A printer's mast stands on a 10 mm aluminium base plate. Each of its two posts is located by a dowel but needs holding down on two faces, and this is the foot that does it.

The post is a 40 × 40 profile with an 8.2 mm slot down the middle of each face, which takes M6 slot nuts at any height. The base plate has two M6 threads for each foot, 27 mm out from the post's face and 10 mm to either side of the slot's centreline. A sheet guard stands 46 mm from one of the faces, so stay inside that.

If someone pushes the mast until the machine starts to tip, the post's face pulls upward with about 650 N. The machine works indoors. Quantity: 800 a year.

An angle does this job with one bend, so the foot is laser-cut from 4 mm S235, bent and zinc-plated.

The base leg is 38 mm long, which covers the threads at 27 mm and stays 8 mm short of the guard. The foot is 40 mm wide, like the post. The upright leg is 62 mm high and has two 6.6 mm holes on the slot's centreline, at 28 and 50 mm. Two screws in line keep the foot from turning on the post.

The uplift bends the angle: 650 N × 25 mm, from the upright's middle to the bolts, is 16 N m. The weakest section is at the lower hole, where 33.4 mm of width is left. The stress there is about 180 MPa, below the steel's 235 MPa even without help from the post's face behind it.

The free corners are rounded to 4 mm.

The model, in CadQuery:

```python
"""Post foot."""

import cadquery as cq

CLEAR = {3: 3.4, 4: 4.5, 5: 5.5, 6: 6.6, 8: 9}
BRACKET_T, FOOT_W, FOOT_H, FOOT_L, FOOT_SLOT_ZS, FOOT_BOLT = 4, 40, 62, 38, (28, 50), (27, 10)

FOOT_BASE_SEATS = [(FOOT_BOLT[0], side * FOOT_BOLT[1]) for side in (-1, 1)]
POST_FOOT_SEATS = [(0, z) for z in FOOT_SLOT_ZS]


def foot(slot_seats):
    t = BRACKET_T
    part = (
        cq.Workplane("XZ")
        .moveTo(FOOT_L, 0)
        .lineTo(2 * t, 0)
        .tangentArcPoint((0, 2 * t), relative=False)
        .lineTo(0, FOOT_H)
        .lineTo(t, FOOT_H)
        .lineTo(t, 2 * t)
        .tangentArcPoint((2 * t, t), relative=False)
        .lineTo(FOOT_L, t)
        .close()
        .extrude(FOOT_W / 2, both=True)
        .edges("(|Z and >X) or (|X and >Z)")
        .fillet(t)
    )
    base_holes = cq.Workplane("XY").pushPoints(FOOT_BASE_SEATS).circle(CLEAR[6] / 2).extrude(t)
    slot_holes = cq.Workplane("YZ").pushPoints(slot_seats).circle(CLEAR[6] / 2).extrude(t)
    return part.cut(base_holes).cut(slot_holes)


def make_post_foot():
    return foot(POST_FOOT_SEATS)


result = make_post_foot()
```
